It joins the rotor of a drone motor to its propeller and must come out by hand for service. Datum: the motor's mounting face, heights in mm.

- Two bearings, bore 5, from 3.5 to 8.5 and 12.5 to 17.5. Only the upper one's inner ring may locate the shaft downward; that ring is 6.9 across.
- Under the lower bearing, an O-ring of 5 x 1.2 is squeezed to 0.85 by a 0.5 washer and an M3 x 6 button screw.
- The rotor's cap, bore 5.0, 4.5 thick, has its underside at 20 and stays on for good.
- The propeller's hub, bore 5.1, 7 thick, sits on the cap under an M5 x 0.8 lock nut 6.6 high.
- Lift 22 N; up to 27,750 rpm; outdoors.
- 48,000 a year.

Hand removal and true running pull against each other; a ground journal settles it. At 4.99 mm it slides in both bearings, while the O-ring takes up the play.

Stainless 420 resists weather and can be hardened. The shaft is turned and threaded soft, hardened, then ground on journal and press seat.

From below:
- The end lies at 2.65, which gives the O-ring its 0.85 mm. An M3 thread 7 mm deep takes the screw; 22 N on its 5 mm² core is 4 MPa.
- A 6.6 mm collar from 17.5 to 20 rests on the upper inner ring and stays within it. The cap sits on its other face, so the nut's pull ends at the collar and never reaches the balls.
- The press seat is 5.015 mm, with a short taper at its top to start the cap.
- The M5 thread begins at 29, 2.5 mm below the nut's seat, and the shaft ends at 39, 0.9 mm above the nut.

CAD program (build123d, mm):

```python
"""Motor shaft. Heights as in the motor. The collar takes the pull of the propeller nut."""

from build123d import *

LEAD_IN = 0.3
TUBE_H = 17.5
BEARING_BORE = 5
JOURNAL_D = BEARING_BORE - 0.01  # slides in both inner rings: the rotor goes in and comes out by hand, and the O-ring preloads both bearings
RING_Z = 8
RING_H = 12
SHAFT_PRESS = 0.015
BELL_Z = RING_Z + RING_H
BELL_H = 4.5
SHAFT_D = 5
SHAFT_Z = 2.65
SHAFT_TOP = 39
SHAFT_END = 0.6
COLLAR_D = 6.6
END_THREAD = 7


def outline(corners, plane=Plane.XY):
    """A face from corners (x, y) or (x, y, radius)."""
    with BuildSketch(plane) as sketch:
        Polygon(*[c[:2] for c in corners], align=None)
        for x, y, r in (c for c in corners if len(c) > 2 and c[2]):
            fillet(sketch.vertices().sort_by_distance((x, y, 0))[0], r)
    face = sketch.sketch.face()
    return face if face.normal_at().dot(plane.z_dir) > 0 else -face


def turned(points):
    """A solid of revolution about z from (radius, z)."""
    return Solid.revolve(outline(points, Plane.XZ), 360, Axis.Z)


r, journal, seat = SHAFT_D / 2, JOURNAL_D / 2, (SHAFT_D + SHAFT_PRESS) / 2
with BuildPart() as part:
    add(turned([(0, SHAFT_Z), (journal - LEAD_IN, SHAFT_Z), (journal, SHAFT_Z + LEAD_IN), (journal, TUBE_H), (COLLAR_D / 2, TUBE_H), (COLLAR_D / 2, BELL_Z),
                (seat, BELL_Z), (seat, BELL_Z + BELL_H - 0.5), (r, BELL_Z + BELL_H), (r, SHAFT_TOP - SHAFT_END), (r - SHAFT_END, SHAFT_TOP), (0, SHAFT_TOP)]))
    add(turned([(0, SHAFT_Z), (1.5, SHAFT_Z), (1.5, SHAFT_Z + END_THREAD), (1.25, SHAFT_Z + END_THREAD), (1.25, SHAFT_Z + END_THREAD + 1.5), (0, SHAFT_Z + END_THREAD + 2.25)]), mode=Mode.SUBTRACT)  # M3

result = part.part
```
